After each sample the single dispensing nozzle needs somewhere to be rinsed, inside and out. The datum is the nozzle's axis on the deck's top. The nozzle is a 1 mm capillary, and in the rinse its tip stands 17 mm above the deck. It comes straight down and squirts up to 0.25 ml of water at a time.

The deck offers two M3 threads, 20.5 mm to the right of the axis and 13 mm to the front and rear. A tube holder stands 23 mm in front of the axis. Used water leaves to the right through an M6 hose barb with a 12 mm thread and a collar 9 mm across flats; a pump sucks it off. The block must come off for cleaning. Water and buffers, 200 a year.

To wet the outside of the capillary, the water has to rise round it. The block therefore has a narrow chimney, 4.5 mm in bore and 18.5 deep, that the tip enters by 16 mm, with 2.5 mm left under it. What the nozzle squirts climbs past it, spills over the lip and falls into a well round the chimney. The walls end 2 mm above the lip.

From the well's floor a 3.5 mm hole drops into a cross bore that leads to the barb. The barb's axis is 11 mm up, so its collar turns clear of the 5 mm foot that carries the two screws.

The chimney is blind and holds about 0.29 ml, so some water always stays in it. With the nozzle in it there is room for 0.28 ml, so a first squirt of 0.25 ml into the dry chimney stops 2 mm under the lip. Later ones push old water out, but not all of it: if it mixes evenly, about 40% stays after one squirt and about 1% after five. Each rinse therefore takes five squirts.

Acetal mills cleanly at these small bores and takes water and buffers. All but the port is cut from above.

The model, in OpenSCAD:

```openscad
// Wash block. The single nozzle is rinsed in its chimney; the well drains to the right.

$fn = 96;
eps = 0.01;

CORE_6 = 5;
CLEAR_3 = 3.4;
BARB_THREAD = 12;  // two diameters in plastics
WASH_SIZE = [32, 40, 35];
WASH_SCREWS = [[20.5, -13], [20.5, 13]];
WASH_PORT = [6.5, 11];
CHIMNEY_DEPTH = 18.5;

width = WASH_SIZE[0];
depth = WASH_SIZE[1];
height = WASH_SIZE[2];
floor_z = WASH_PORT[1] + 7;

// A rectangle between two pairs of limits, with its corners rounded.
module pad(us, vs, radius) {
    offset(r = radius) offset(delta = -radius)
        translate([us[0], vs[0]])
            square([us[1] - us[0], vs[1] - vs[0]]);
}

module centred(width, height, radius) {
    pad([-width / 2, width / 2], [-height / 2, height / 2], radius);
}

// A plain hole down from the origin, open at the top.
module hole(d, depth) {
    translate([0, 0, -depth])
        cylinder(d = d, h = depth + eps);
}

module body() {
    linear_extrude(height)
        centred(width, depth, 1.5);
    linear_extrude(5)
        pad([-width / 2, width / 2 + 8], [-depth / 2, depth / 2], 1.5);
}

module well() {
    translate([0, 0, floor_z])
        linear_extrude(height - floor_z + eps)
            centred(width - 8, depth - 6, 3.5);
}

module chimney() {
    translate([0, 0, floor_z - eps])
        cylinder(d = 8, h = height - 2 - floor_z + eps);
}

difference() {
    union() {
        difference() {
            body();
            well();
        }
        chimney();
    }

    translate([0, 0, height - 2])
        hole(4.5, CHIMNEY_DEPTH);

    translate([width / 2, WASH_PORT[0], WASH_PORT[1]])
        rotate([0, 90, 0]) {
            hole(6, BARB_THREAD + 2);
            hole(CORE_6, width - 4);
        }

    // drain
    translate([-8, WASH_PORT[0], floor_z])
        hole(3.5, floor_z - WASH_PORT[1]);

    for (p = WASH_SCREWS)
        translate([p[0], p[1], 5])
            hole(CLEAR_3, 5 + eps);
}
```
